- Lines the eye of a folding propeller blade, so that the bolt doesn't crush the plastic.
- The eye: glass-filled nylon, 14 mm thick, bored 15.1 mm. The bush is bonded in.
- The bolt: a ground 6 mm shoulder, on which the blade swings.
- On the eye's upper face lie a 0.5 mm washer and a disc spring, both with 8.2 mm bores. The spring needs centring on the bolt. The fork's face is 1.1 mm above the eye.
- Load: 2.6 kN across the axis at full speed.
- Rain and fine dust.
- 800 a year, two for each of four rotors.

Spreading 2.6 kN is the whole job. On the bare 6 mm bolt the nylon would see 2,600 / (6 x 14) = 31 MPa; on a 15 mm bush it sees 12 MPa. The metal takes the 31 MPa instead, which is little for 7075-T6, and aluminium keeps the blade's root light.

The body is 15 mm across and exactly as long as the eye is thick, leaving 0.05 mm all round for the adhesive. A 0.3 mm chamfer leads it in. The bore is reamed to 6.03 mm, free on the shoulder but without rattle.

A collar 8 mm across stands 0.9 mm above the upper face. It passes through the washer and centres the spring, and stays 0.2 mm short of the fork, so that the spring and not the collar takes the pressure. All of it is turned from bar.

The part in build123d (millimetres):

```python
"""Blade bush."""

import math
from functools import cache
from build123d import *

ROOT_T = 14
BLADE_BORE = 15


def lathe_outline(profile):
    """(radius, height) corners; a third number chamfers that corner."""
    points = []
    for before, point, after in zip(profile[-1:] + profile, profile, profile[1:] + profile[:1]):
        for other in (before, after) if len(point) > 2 else (None,):
            share = point[2] / math.dist(point[:2], other[:2]) if other else 0
            points.append(tuple(point[i] + share * ((other or point)[i] - point[i]) for i in (0, 1)))
    return points


def turned(profile, axis=Axis.Z, mode=Mode.ADD):
    plane = {"Z": lambda r, h: (r, 0, h), "X": lambda r, h: (h, 0, r)}["Z" if axis.direction.Z else "X"]
    revolve(Face(Wire.make_polygon([plane(r, h) for r, h in lathe_outline(profile)])), axis, mode=mode)


BLADE_BUSH = [(3.015, -ROOT_T / 2), (BLADE_BORE / 2, -ROOT_T / 2, 0.3), (BLADE_BORE / 2, ROOT_T / 2), (4, ROOT_T / 2), (4, ROOT_T / 2 + 0.9), (3.015, ROOT_T / 2 + 0.9)]


@cache
def make_blade_bush():
    """Bonded in the root, it spreads the bolt's load; its collar keeps the disc spring on the bore"""
    with BuildPart() as piece:
        turned(BLADE_BUSH)
    return piece.part


result = make_blade_bush()
```
